A circuit board on the back of a wearable lifting suit needs a cover against knocks and hands. The board is 150 mm wide and 110 mm high and stands on a flat back plate.

From the board's centre, on the plate's face:
- the plate has M3 threads at 40 mm left and right, 67 mm up and down;
- the plate ends 90 mm to each side and 73 mm below; a switch box begins 81 mm above;
- plugs reach 25 mm off the plate, and their leads loop over above them;
- cable looms leave to the left and to the right.

The board warms up a little and needs air. The rooms are dry, so no sealing is asked for. There is no load beyond a bump against a door frame. We build two a year, and the cover has to come off for service with the looms in place.

With looms leaving on both sides and no sealing needed, a hood open at both ends is the simplest answer. It lifts straight off without unplugging anything.

It is one strip of 1.5 mm 5052-H32 with four folds: foot, wall, roof, wall, foot. At two a year, laser cutting and a press brake are all it needs. White paint makes it easy to wipe.

Inside, the walls are 119 mm apart, 4.5 mm clear of the board at top and bottom. The roof's inner face is 61 mm off the plate, which leaves 36 mm above the plugs for the leads to bend. At 170 mm wide, the hood overhangs the board by 10 mm at each end.

The feet reach 72 mm from the centre, so they stay on the plate and 9 mm below the switch box. Four 3.4 mm holes take the screws. Fourteen slots of 5 × 30 mm in the roof let the warm air out, and there are three 6 mm square windows beside them.

The part in build123d (millimetres):

```python
"""Controller cover."""

import math
from functools import cache
from build123d import *

CLEAR = {3: 3.4, 4: 4.5, 5: 5.5, 6: 6.6}
COVER_T, COVER_W, COVER_H, COVER_D, COVER_SCREWS = 1.5, 170, 122, 62, [(x, y) for x in (-40, 40) for y in (-67, 67)]
COVER_PORT, COVER_PORTS = 6, [(-62, -y) for y in (12, 24, 36)]


def polar(r, angle, x=0, y=0):
    return x + r * math.cos(math.radians(angle)), y + r * math.sin(math.radians(angle))


def belt(*wheels):
    """The outline of a belt laid anticlockwise round circles (x, y, r); r is 0 at a corner and negative in a hollow."""
    pairs = list(zip(wheels, wheels[1:] + wheels[:1]))
    normals = [math.degrees(math.atan2(b[1] - a[1], b[0] - a[0]) - math.acos((a[2] - b[2]) / math.dist(a[:2], b[:2]))) for a, b in pairs]
    with BuildSketch() as face:
        with BuildLine():
            for k, (a, b) in enumerate(pairs):
                Line(polar(a[2], normals[k], *a[:2]), polar(b[2], normals[k], *b[:2]))
                if a[2]:
                    wrap = (normals[k] - normals[k - 1]) % 360 - 360 * (a[2] < 0)
                    ThreePointArc(*[polar(a[2], normals[k - 1] + wrap * part, *a[:2]) for part in (0, 0.5, 1)])
        make_face()
    return face.sketch


def band(thickness, *wheels):
    """The edge view of a sheet whose middle starts at a point, runs round circles (x, y, r) and ends at a point."""
    ends = []
    for a, b in (wheels[:2], wheels[-2:]):
        normal = math.degrees(math.atan2(b[1] - a[1], b[0] - a[0]) - math.acos((a[2] - b[2]) / math.dist(a[:2], b[:2])))
        ends.append([(*polar(side * thickness / 2, normal, *(b if ends else a)[:2]), 0) for side in (1, -1)])
    bends = wheels[1:-1]
    return belt(ends[0][0], *[(x, y, r + thickness / 2) for x, y, r in bends], *ends[1],
                *[(x, y, thickness / 2 - r) for x, y, r in reversed(bends)], ends[0][1])


def strip(thickness, *corners):
    """The edge view of a bent sheet whose middle runs through corners (x, y, inside radius)."""
    points = [Vector(*c[:2]) for c in corners]
    ways = [(b - a).normalized() for a, b in zip(points, points[1:])]
    lefts = [Vector(-w.Y, w.X) for w in ways]
    bends = []
    for k, corner in enumerate(corners[1:-1]):
        radius = math.copysign(corner[2] + thickness / 2, ways[k].cross(ways[k + 1]).Z)
        centre = points[k + 1] + (lefts[k] + lefts[k + 1]) * (radius / (1 + lefts[k].dot(lefts[k + 1])))
        bends.append((centre.X, centre.Y, radius))
    return band(thickness, (*corners[0], 0), *bends, (*corners[-1], 0))


@cache
def make_controller_cover():
    """A white folded hood, open at both sides for the looms."""
    t, y, foot = COVER_T, COVER_H / 2 - COVER_T / 2, COVER_H / 2 + 11
    with BuildPart() as cover:
        with BuildSketch(Plane.YZ):
            add(strip(t, (foot, t / 2), (y, t / 2, t), (y, COVER_D, t), (-y, COVER_D, t), (-y, t / 2, t), (-foot, t / 2)))
        extrude(amount=COVER_W / 2, both=True)
        with Locations(*COVER_SCREWS):
            Hole(CLEAR[3] / 2)
        with GridLocations(14, 60, 7, 2):
            Box(5, 30, 3 * COVER_D, mode=Mode.SUBTRACT)
        with Locations(*COVER_PORTS):
            Box(COVER_PORT, COVER_PORT, 3 * COVER_D, mode=Mode.SUBTRACT)
    return cover.part


result = make_controller_cover()
```
